- Joins a mortar print head to a robot's tool face.
- Robot side, the datum: ISO 9409-1-100-6-M8, which is 125 mm across, with a 63 H7 recess 6 mm deep, six M8 threads on a 100 mm circle, the first on the x axis, and an 8 mm dowel on the same circle, at +y, that stands out 10 mm.
- Head side: a flat disc, 112 mm across and 12 mm thick, its back 41 mm ahead of the datum. It has four M8 clearance holes at x = ±28, y = ±16, and two 8 mm dowels at y = ±33 that stand out 10 mm. The heads of two more M8 screws, 13 mm across, stand 8 mm out of its back at x = 0, y = ±16.
- The head must return to the same place after removal.
- Load: up to 130 N m bending and 60 N m about the axis.
- Mortar splashes and daily washing.
- Low weight is wanted, as it rides at the arm's end.
- Needed: 60 a year.

Two bolt patterns of different size have to meet within 41 mm. The part is a flanged ring, turned from 6061-T6 bar, then drilled and reamed in a jig.

A spigot 62.96 mm across and 5 mm long centres it in the robot's recess without touching the floor. The 12 mm flange takes the six M8 screws. The neck is 82 mm across, so 13 mm screw heads on the 100 mm circle clear it and its 2 mm fillet. The flange screws go in before the disc covers them.

The neck's end has four M8 threads and two reamed dowel holes, 11 mm deep. With the dowel hole in the flange, these bring the head back to its place. A 48 mm bore saves weight, clears the two screw heads on the disc's back by 1.5 mm, and leaves about 4 mm of wall beside the threads.

About its weaker axis, 130 N m puts 130 / (4 x 0.016) = 2.0 kN on each of the four disc screws.

Wet mortar eats bare aluminium, so the outside of flange and neck gets a coat of two-part epoxy paint, about 0.1 mm thick, on degreased and roughened metal. The spigot, both joint faces, the holes and a 14 mm seat for each flange screw's head are masked and stay free of it. The robot's dowel ends 2 mm short of the flange's front. Once the flange screws are in, sealant fills that end of its hole and rings the screw heads, to cover the metal left bare there. Chips in the paint must be touched up. Anodising won't do, as mortar dissolves that too.

CAD program (build123d, mm):

```python
"""Head adapter, built along z: the robot's face, the datum, is at z = 135, and the head's disc lies on z = 176."""

import math
from collections import namedtuple
from build123d import *

PEDESTAL_H = 780
SHOULDER_X, SHOULDER_Z = 175, 495
ARM_L, ELBOW_RISE, FOREARM_L, FLANGE_X = 1095, 175, 1270, 135
SHOULDER = 31
ELBOW = 7
ROLL = -45
HEAD_SLANT = 45
LEAD = 0.5  # lead-in chamfer
TIGHT = 0.02
PLAY = 0.04
PITCH = {3: 0.5, 4: 0.7, 5: 0.8, 6: 1, 8: 1.25, 10: 1.5, 12: 1.75, 16: 2, 20: 2.5}
CLEARANCE = {3: 3.4, 4: 4.5, 5: 5.5, 6: 6.6, 8: 9, 10: 11, 12: 13.5, 16: 18, 20: 24}
HEAD_D = {3: 5.5, 4: 7, 5: 8.5, 6: 10, 8: 13, 10: 16, 12: 18, 16: 24, 20: 30}  # ISO 4762
FLANGE_RECESS = 63
FLANGE_CIRCLE = 100
FLANGE_BACK = 113
ADAPTER_FLANGE = 12
ADAPTER_L = 41
DISC_T = 12
AHEAD = Location(Plane.YZ)


def point(frame, x=0, y=0, z=0):
    return [round(v, 3) for v in (frame * Pos(x, y, z)).position]


def way(frame, x=0, y=0, z=1):
    return [round(v, 7) for v in ((frame * Pos(x, y, z)).position - frame.position).normalized()]


def spin(angle):
    return Rot(0, 0, angle)


dip, roll = math.radians(SHOULDER + ELBOW), math.radians(ROLL)
BEND = math.degrees(math.asin(math.sin(math.radians(HEAD_SLANT)) / math.hypot(math.sin(dip), math.cos(dip) * math.cos(roll))) - math.atan2(math.tan(dip), math.cos(roll)))
FRAME = Pos(0, 0, PEDESTAL_H) * spin(180)
ARM = FRAME * Pos(SHOULDER_X, 0, SHOULDER_Z) * Rot(0, SHOULDER, 0)
HOUSING = ARM * Pos(0, 0, ARM_L) * Rot(0, ELBOW, 0)
WRIST = HOUSING * Pos(FOREARM_L, 0, ELBOW_RISE) * Rot(ROLL, 0, 0)
TILT = WRIST * Rot(0, BEND, 0)
HEAD = Location(Plane(point(TILT, FLANGE_X), (*way(TILT, 1, 0, 0)[:2], 0), (0, 0, 1)))
SLANT = Rot(0, HEAD_SLANT, 0) * Pos(-FLANGE_X, 0, 0) * AHEAD  # the flange's stack in the head's frame
FLANGE = HEAD * SLANT


class Screws(namedtuple("Screws", "name frame size length grip places through", defaults=[0])):
    """Like screws. Each place lies on the tapped face, with z toward the head; grip is what the screw clamps, and through the wall that is tapped right through."""

    def at(self, place):
        return self._replace(places=[place * p for p in self.places])

    def only(self, start, stop=None):
        return self._replace(places=self.places[start:stop])

    @property
    def thread(self):
        return self.through or math.ceil(self.length - self.grip + 1.5 * PITCH[self.size])

    @property
    def drilled(self):
        return self.through or self.thread + math.ceil(2 * PITCH[self.size])

    @property
    def core(self):
        return round(self.size - PITCH[self.size], 1)


def ring(count, circle, z, start=0.5):
    return [spin(360 * (k + start) / count) * Pos(circle / 2, 0, z) for k in range(count)]


def grid(xs, ys, z=0):
    return [Pos(x, y, z) for x in xs for y in ys]


def both(half, middle=0):
    return middle - half, middle + half


ADAPTER_END = FLANGE_X + ADAPTER_L
TOOL_BOLTS = Screws("Tool bolt", FLANGE, 8, 25, ADAPTER_FLANGE, ring(6, FLANGE_CIRCLE, FLANGE_X, 0), FLANGE_X - FLANGE_BACK)
DISC_BOLTS = Screws("Head disc bolt", FLANGE, 8, 25, DISC_T, grid(both(28), both(16), ADAPTER_END))
DISC_DOWELS, DISC_DOWEL_OUT = grid([0], both(33), ADAPTER_END), 10


def half_section(profile):
    """Half the section of a round piece, from corners (diameter, z); a third number is a chamfer or, if negative, a radius."""
    with BuildSketch() as flat:
        points = [(p[0] / 2, p[1]) for p in profile]
        add(Face(Wire.make_polygon(points)))
        for (r, z), (_, _, *edge) in zip(points, profile):
            if edge:
                corner = flat.vertices().sort_by_distance((r, z, 0))[0]
                chamfer(corner, edge[0]) if edge[0] > 0 else fillet(corner, -edge[0])
    return Plane.XZ * flat.sketch.face()


def spun(profile):
    return Solid.revolve(half_section(profile), 360, Axis.Z)


def rod(d, z0, z1, x=0, y=0):
    return Solid.make_cylinder(d / 2, z1 - z0, Plane((x, y, z0)))


def tapped(*joints):
    holes = []
    for s in joints:
        steps = [(s.core, -s.thread), (s.core, -s.drilled)] * (not s.through)
        hole = spun([(0, 0), (s.size, 0), (s.size, -s.thread), *steps, (0, -s.drilled)])
        holes += [p * hole for p in s.places]
    return holes


def sink_d(screws):
    return math.ceil(HEAD_D[screws.size] + 1)


def cleared(screws, sink=0):
    """Clearance holes through what the screws clamp, counterbored for their heads by sink."""
    d, top = CLEARANCE[screws.size], screws.grip
    counterbore = [(sink_d(screws), top), (sink_d(screws), top + sink)] * bool(sink)
    hole = spun([(0, 0), (d, 0), (d, top), *counterbore, (0, top + sink)])
    return [p * hole for p in screws.places]


def blind_hole(size, depth):
    return spun([(0, 1), (size, 1), (size, -depth), (0, -depth - 0.3 * size)])


CUT = Mode.SUBTRACT
DOWEL_D, DOWEL = 8, spin(90) * Pos(FLANGE_CIRCLE / 2, 0, FLANGE_X)
# Flange and neck are painted outside; spigot, joint faces, holes and the screw heads' seats stay bare
HEAD_ADAPTER = [(48, FLANGE_X - 5), (FLANGE_RECESS - PLAY, FLANGE_X - 5, LEAD), (FLANGE_RECESS - PLAY, FLANGE_X), (122, FLANGE_X, LEAD), (122, FLANGE_X + ADAPTER_FLANGE, 1),
                (82, FLANGE_X + ADAPTER_FLANGE, -2), (82, ADAPTER_END, LEAD), (48, ADAPTER_END)]


def turned(profile, *cuts):
    with BuildPart() as piece:
        revolve(half_section(profile))
        for cut in cuts:
            add(cut, mode=CUT)
    return piece.part


result = turned(HEAD_ADAPTER, cleared(TOOL_BOLTS), tapped(DISC_BOLTS), DOWEL * rod(DOWEL_D + TIGHT, 0, ADAPTER_FLANGE), [p * blind_hole(DOWEL_D + TIGHT, DISC_DOWEL_OUT + 1) for p in DISC_DOWELS])
```
